- Holds the worm gearmotor of a belt lift, and braces the foot of its mast.
- Datum: the output shaft's axis.
- Welded edges: the mast's rear face, 85.1 mm ahead; the base plate, 83 mm below; a shelf, 129 mm above.
- Gearbox face: spigot 80 h8, 3 mm high; four M8 threads on a 95 mm circle, at 45 degrees to the vertical.
- The belt pulley's face is 27 mm from the gearbox face. The part and the screw heads must fit between them. The screws and their key come through four 18 mm holes in the pulley, which is turned until these face the threads.
- The motor's flange crosses this plane from 85 mm behind the axis.
- Load: 19 kg of gearmotor, half the belt's pull on the shaft, up to 1.7 kN upward, and 120 Nm of torque when the brake falls in.
- 200 a year, indoors, dusty.

Three edges of this plate are given by what it is welded to, so it is a rectangle 212 mm high. Toward the rear it stops 71 mm behind the shaft, 14 mm short of the motor's flange, which makes it 156 mm wide.

It is 8 mm S235. With 8 mm screw heads that fills 16 of the 27 mm beside the pulley. The brake's 120 Nm is shared by four screws at 47.5 mm radius: 120 / (4 x 0.0475) = 630 N each, which is light work for M8.

An 80.4 mm hole takes the spigot, which centres the gearbox within 0.2 mm and catches it if the screws ever slip. The four 9 mm holes leave only 2.8 mm of metal to that bore. The gearbox face dictates this, and the screws clamp across it. The blank and the bore are laser cut, and the screw holes are drilled.

The model, in FreeCAD:

```python
"""Gearbox upright."""

import math
import FreeCAD as App
import Part
from FreeCAD import Vector

PLINTH_HEIGHT = 92
PLINTH_Z = 50
PLINTH_TOP = PLINTH_Z + PLINTH_HEIGHT
MAST_FRONT = -206
MAST_DEPTH = 60
MAST_BACK = MAST_FRONT + MAST_DEPTH
BASE_T = 10
BASE_TOP = PLINTH_TOP + BASE_T
UPRIGHT_T = 8
UPRIGHT_BACK = 10
PLATE_T = 6
SHELF_TOP = 370
TRACK_X = MAST_BACK + 15
ROLLER_STAND = 15
CARRIAGE_X = TRACK_X + ROLLER_STAND
PULLEY_R = 69.1
CLAMP_T = 14
DRIVE_X = CARRIAGE_X - CLAMP_T + PULLEY_R
DRIVE_Z = 235
SPIGOT_D, GEARBOX_CIRCLE = 80, 95
GEARBOX_HOLES = [(GEARBOX_CIRCLE / 2 * math.cos(math.radians(a)), GEARBOX_CIRCLE / 2 * math.sin(math.radians(a))) for a in (45, 135, 225, 315)]
CLEARANCE = {3: 3.4, 4: 4.5, 5: 5.5, 6: 6.6, 8: 9, 10: 11, 12: 13.5}
Z = Vector(0, 0, 1)


def block(x, y, z):
    """A box between three pairs of limits."""
    return Part.makeBox(x[1] - x[0], y[1] - y[0], z[1] - z[0], Vector(x[0], y[0], z[0]))


def rounds(points, way, d, length):
    """Cylinders that start at the points and run along way."""
    return [Part.makeCylinder(d / 2, length, Vector(*p), way) for p in points]


def upright():
    """The blank, about the output shaft's axis: x runs to the rear, y up, and z from the gearbox face toward the pulley."""
    return block((MAST_BACK - DRIVE_X, UPRIGHT_BACK - DRIVE_X), (BASE_TOP - DRIVE_Z, SHELF_TOP - PLATE_T - DRIVE_Z), (0, UPRIGHT_T))


part = upright()
part = part.cut(rounds([(0, 0, 0)], Z, SPIGOT_D + 0.4, UPRIGHT_T))  # takes the 80 h8 spigot of the worm box
part = part.cut(rounds([(*p, 0) for p in GEARBOX_HOLES], Z, CLEARANCE[8], UPRIGHT_T))

result = part
Part.show(result)
```
